Sixteen battery cells stand in two rows in an open-ended metal tub. One of these plates closes each end and clamps the rows. Measure x from the middle and z from the tub's floor, in mm.

- Tub: inner faces at x ±131.2, inside bend radius 4; M5 screws through its walls at z 25, 100 and 175.
- Two bars hold the cells down: undersides at z 205, M5 screws from above at x ±65.4.
- Lifting handle outside: M6 at x ±58.5, z 165. The pack weighs about 39 kg.
- At one end a heater lead leaves along the floor, 24 wide and up to z 7.
- At the other a terminal guard, 76 wide, reaches down to z 191.5.
- Both ends should use the same part. Four a year.

Screws come at this plate from the sides and from above, so its edges must be thick enough to tap. At 9.53 mm, an M5 hole in mid-thickness leaves over 2 mm each side. Those eight threads are 12 mm deep. The same thickness keeps the plate flat against the cells and gives the M6 handle screws a thread longer than their diameter. Each handle lifts only half of 39 kg, about 190 N.

I have it laser-cut from 6061-T6, 262.4 mm wide to fill the tub and 205 mm high to meet the hold-down bars. The lower corners are cut off by 4 mm to clear the tub's bends.

The heater lead needs a notch at one end and the terminal guard one at the other. I cut both in every plate: 30 × 9 mm below and 77 × 13.5 mm above. An unused notch does no harm, and one drawing serves both ends.

CAD program (CadQuery, mm):

```python
"""Battery end plate, drawn lying flat: y is the height above the tub's floor (the brief's z), and z runs through the thickness."""

import cadquery as cq

T10 = 9.53
CORE = {3: 2.5, 4: 3.3, 5: 4.2, 6: 5, 8: 6.8, 10: 8.5}  # tap drills
SIDES = {"left": 1, "right": -1}
CELL = (130, 36.7, 195)
CELL_X = 65.4
MAT_T = 3
HEATER_T = 1.5
PAD_GAP = 5.5
PACK_HALF = 131.2
PACK_H = MAT_T + HEATER_T + CELL[2] + PAD_GAP
PACK_SIDE_Z = (25, 100, 175)
PACK_TAP = 12
PACK_DRILL = 15
TUB_R = 4
HEATER_TAIL = (24, 24, 4)
HANDLE_PITCH = 117
HANDLE_Z = 165
GUARD = (76, 32)
GUARD_FLOOR = (8, 3)


def pair(at):
    return [(s * at[0], at[1]) for s in SIDES.values()]


def sink(body, plane, points, d, depth):
    """Holes down from these places."""
    return body.cut(cq.Workplane(plane).pushPoints(points).circle(d / 2).extrude(-depth))


def tap(body, plane, points, m, depth, drilled):
    body = sink(body, plane, points, m, depth)
    return sink(body, plane, points, CORE[m], drilled)


plate = (
    cq.Workplane("XY")
    .moveTo(0, PACK_H / 2)
    .rect(2 * PACK_HALF, PACK_H)
    .extrude(T10)
    .edges("|Z and <Y")
    .chamfer(TUB_R)
    .pushPoints([(0, 0)])
    .rect(HEATER_TAIL[0] + 6, 2 * (MAT_T + HEATER_TAIL[2] + 2))
    .cutBlind(T10)
    .pushPoints([(0, PACK_H)])
    .rect(GUARD[0] + 1, 2 * (PAD_GAP + GUARD_FLOOR[0]))
    .cutBlind(T10)
    .pushPoints(pair((HANDLE_PITCH / 2, HANDLE_Z)))
    .circle(6 / 2)  # M6
    .cutBlind(T10)
)

for s in SIDES.values():
    side = cq.Plane(origin=(s * PACK_HALF, 0, T10 / 2), xDir=(0, 1, 0), normal=(s, 0, 0))
    plate = tap(plate, side, [(z, 0) for z in PACK_SIDE_Z], 5, PACK_TAP, PACK_DRILL)

top = cq.Plane(origin=(0, PACK_H, T10 / 2), xDir=(1, 0, 0), normal=(0, 1, 0))
plate = tap(plate, top, pair((CELL_X, 0)), 5, PACK_TAP, PACK_DRILL)

result = plate
```
